- Friction washer in the pivot of a folding propeller blade, one on each face of the blade's root.
- Eight blades per aircraft: 16 washers, 1,600 a year.
- The pivot axis is the datum. A steel bush, 7.85 mm across, runs through.
- Gap between the hub's plates: 8 mm. In it lie the blade root, 4.4 mm thick and 26 mm wide, and two disc springs, 16 mm across, which take 1.1 mm together when fitted.
- The springs press the stack with 150 N.
- The blade is swung by hand, and should then stay put against its own weight, 0.12 N m. In flight it barely moves.
- Outdoors; nobody will lubricate it.

The stack fixes the thickness: 8 − 4.4 − 1.1 leaves 2.5 mm, so each washer is 1.25 mm. It has to hold that size, since a change in thickness changes the springs' force.

Acetal slides dry on metal and carbon without scoring them. With an assumed friction of 0.2, 150 N on two faces at a mean radius of 7.5 mm holds 0.45 N m, about four times the blade's weight moment.

The outside is 20 mm, wider than the springs and inside the blade's root. That gives 261 mm² and a mean pressure of 0.6 MPa. The 8.2 mm hole runs free on the bush.

Washers are drilled and parted from rod, which suits 1,600 a year without a tool.

The model, in CadQuery:

```python
"""Blade washer."""

import cadquery as cq

CUFF_T = 4.4
WASHER_D = 20
BUSH_D = 8
HUB_GAP = 8
DISC_FITTED = 0.55
WASHER_T = (HUB_GAP - 2 * DISC_FITTED - CUFF_T) / 2


def sleeve(outside, inside, length):
    return cq.Workplane("XY").circle(outside / 2).circle(inside / 2).extrude(length)


BLADE_WASHER = (WASHER_D, BUSH_D + 0.2, WASHER_T)

result = sleeve(*BLADE_WASHER)
```
